- Hangs from four soft dampers under a drone's nose and holds the motor that rolls the camera.
- Datum: roll axis at the motor's mounting face, x across, y aft, z up.
- Dampers: grooves for a 1.4 mm plate with 4.8 mm holes at (±10.5, −21.2) and (±10.5, −4.2), plate's underside z 22.5. Fixed deck at z 30.9.
- Motor: 16 mm wide, 7.5 mm long, ahead of the face. M1.6 threads, 3 mm deep, at x ±4.2.
- Body's wall behind at y 3.4. The mount swings on its dampers and needs 1.5 mm free.
- The camera's frame rolls 35° each way and must be stopped just beyond. Its side covers have inner edges at x ±11.6, z ±8.2, and reach back to y −2.7.
- Three flat cables up to 4 mm wide and a 1 mm bundle come down through the middle.
- Loads: 30 g in all, 8 mN·m of motor torque.
- 100,000 a year.

The loads are tiny, and room behind the motor is what counts. I mould one bracket in polycarbonate, which is tough in a crash: a top plate of 1.4 mm for the dampers and an upright about 1.5 mm thick behind the motor's face.

The upright is sunk to 1.2 mm under the two screws. With wafer heads 0.5 mm high they end at y 1.7, which leaves 1.7 mm to the body's wall. Ordinary heads of over 1 mm would use up a good part of that.

Two webs join plate and upright at x ±3.2 to 4.6. They stiffen the corner and end the roll: the corner of a side cover, 14.2 mm from the axis, meets a web's side at about 36°. An opening of 11 x 10 mm in the plate passes the cables near the roll axis, where they twist least.

The plate pulls upward out of the mould, so the motor's seat and the screws' recess need a slide each, from front and back.

The part in build123d (millimetres):

```python
"""Gimbal mount, placed as in the aircraft: the brief's datum lies at (0, MOUNT_Y, GIMBAL_Z), which is (0, -54.3, 20.5)."""

from math import atan2, cos, radians, tan
from build123d import *

WALL = 1.4
DRAFT, DEEP_DRAFT = 1.0, 0.6
COVE = WALL / 2
ROOT = 0.4
DAMPERS = [(x, y) for x in (-10.5, 10.5) for y in (-75.5, -58.5)]
GIMBAL_Y = -79.6
GIMBAL_Z = 20.5
YOKE_BACK = 17.8
ROLL_MOTOR = (16.0, 7.5)
GIMBAL_SCREW_R = 4.2
MOUNT_Y, MOUNT_THICK, MOUNT_Z, MOUNT_HALF, MOUNT_FRONT_Y = GIMBAL_Y + YOKE_BACK + ROLL_MOTOR[1], 1.8, 43.0, 14.2, -80.0
MOUNT_SEAT = 1.2
DAMPER_NECK = 4.8


def slope(angle):
    return tan(radians(angle))


def flipped(plan, x=1, y=1):
    return [(x * c[0], y * c[1], *c[2:]) for c in plan]


def oblong(x0, x1, y0, y1, radius=0):
    return [(x0, y0, radius), (x1, y0, radius), (x1, y1, radius), (x0, y1, radius)]


def centred(x, y, wide, long, radius=0):
    return oblong(x - wide / 2, x + wide / 2, y - long / 2, y + long / 2, radius)


def corners_of(plan):
    """Each corner with its radius, the ways in and out, and the angle by which the outline turns there, counter-clockwise."""
    if sum(a[0] * b[1] - a[1] * b[0] for a, b in zip(plan, plan[1:] + plan[:1])) < 0:
        plan = plan[::-1]
    for before, here, after in zip(plan[-1:] + plan[:-1], plan, plan[1:] + plan[:1]):
        at = Vector(*here[:2])
        into, out = (at - Vector(*before[:2])).normalized(), (Vector(*after[:2]) - at).normalized()
        yield at, here[2] if len(here) > 2 else 0, into, out, atan2(into.cross(out).Z, into.dot(out))


def outline(plan, z=0):
    """The face inside a plan, at height z."""
    bends = []
    for at, radius, into, out, turn in corners_of(plan):
        at, reach = at + Vector(0, 0, z), radius * tan(abs(turn) / 2)
        start, end, middle = at - into * reach, at + out * reach, None
        if radius:
            middle = at + (out - into).normalized() * (radius / cos(turn / 2) - radius)
        if bends and radius and bends[-1][3] == round(radius / turn * abs(turn), 6) and (bends[-1][2] - start).length < 1e-6:
            bends[-1][1:3] = start, end
        else:
            bends.append([start, middle, end, round(radius / turn * abs(turn), 6)])
    edges = []
    for (start, middle, end, _), after in zip(bends, bends[1:] + bends[:1]):
        if middle:
            edges.append(Edge.make_three_point_arc(start, middle, end))
        if (after[0] - end).length > 1e-6:
            edges.append(Edge.make_line(end, after[0]))
    return Face(Wire(edges))


def disc(x, y, d, z=0):
    return Face(Wire([Edge.make_circle(d / 2, Plane((x, y, z)))]))


def pad(plan, z0, z1, draft=DRAFT, mode=Mode.ADD, on=Plane.XY):
    block = extrude(outline(plan, z0), amount=abs(z1 - z0), dir=(0, 0, z1 - z0), mode=Mode.PRIVATE).solid()
    if draft:
        sides = [face for face in block.faces() if abs(face.normal_at().Z) < 0.5]
        block = block.draft(sides, Plane((0, 0, z0), z_dir=(0, 0, z1 - z0)), draft)
    add(on * block, mode=mode)


def pocket(plan, z0, z1, draft=DRAFT):
    pad(plan, z0, z1, draft, Mode.SUBTRACT)


def round_root(radius=ROOT, where=lambda middle: True):
    """Rounds the edges in which the last feature meets what was there."""
    fillet([edge for edge in edges(Select.NEW) if where(edge @ 0.5)], radius)


def post(x, y, d, z0, z1, draft=DRAFT, mode=Mode.ADD):
    end = d - 2 * abs(z1 - z0) * slope(draft)
    with Locations(Plane((x, y, z0), x_dir=(0.6, 0.8, 0), z_dir=(0, 0, z1 - z0))):
        if draft:
            Cone(d / 2, end / 2, abs(z1 - z0), align=(None, None, Align.MIN), mode=mode)
        else:
            Cylinder(d / 2, abs(z1 - z0), align=(None, None, Align.MIN), mode=mode)


def bore(x, y, d, z0, z1, draft=0):
    post(x, y, d, z0, z1, draft, Mode.SUBTRACT)


def along_y(section, y0, y1, mode=Mode.ADD):
    """Extrudes a section of corners (x, z)."""
    extrude(Plane.XZ.offset(-y0) * outline(section), amount=y1 - y0, dir=(0, 1, 0), mode=mode)


def mount_blank():
    back, top, foot = MOUNT_Y + MOUNT_THICK, MOUNT_Z + WALL, GIMBAL_Z - 7.5
    with BuildPart() as mount:
        pad(oblong(-8.5, 8.5, MOUNT_Y - 0.6, back + 1, 0.5), MOUNT_Z + 0.1, foot, DEEP_DRAFT)
        for side in (1, -1):  # webs, whose outer sides end the roll
            pad(flipped(oblong(3.2, 4.6, MOUNT_Y - 6, MOUNT_Y + 0.5, 0.4), side), MOUNT_Z + 0.1, GIMBAL_Z + 10.5, DEEP_DRAFT)
            round_root(COVE, lambda middle: GIMBAL_Z + 11 < middle.Z < MOUNT_Z)
        pad(oblong(-MOUNT_HALF - 1, MOUNT_HALF + 1, MOUNT_FRONT_Y - 1, back + 3), top, MOUNT_Z, 0)
        round_root(COVE)
        pad(oblong(-MOUNT_HALF, MOUNT_HALF, MOUNT_FRONT_Y, back, 2), top, foot - 1, DEEP_DRAFT, Mode.INTERSECT)
        pocket(centred(0, -68, 11, 10, 2), top + 0.1, MOUNT_Z - 0.1, 3)
        for x, y in DAMPERS:
            bore(x, y, DAMPER_NECK, MOUNT_Z - 0.1, top + 0.1)
    return mount.part


def mount_side_cores(reach=12):
    """The roll motor's seat and screw holes from the front, and the screws' seats from behind, which slides form."""
    with BuildPart() as front:
        along_y(oblong(-10, 10, GIMBAL_Z - 9, GIMBAL_Z + 9), MOUNT_Y - reach, MOUNT_Y)
        for x in (-GIMBAL_SCREW_R, GIMBAL_SCREW_R):
            extrude(Plane.XZ.offset(-MOUNT_Y) * disc(x, GIMBAL_Z, 1.9), amount=-MOUNT_SEAT)
    with BuildPart() as back:
        along_y(centred(0, GIMBAL_Z, 2 * GIMBAL_SCREW_R + 3.8, 3.8, 1.9), MOUNT_Y + MOUNT_SEAT, MOUNT_Y + reach)
    return front.part, back.part


with BuildPart() as mount:
    add(mount_blank())
    add(mount_side_cores(), mode=Mode.SUBTRACT)

result = mount.part
```
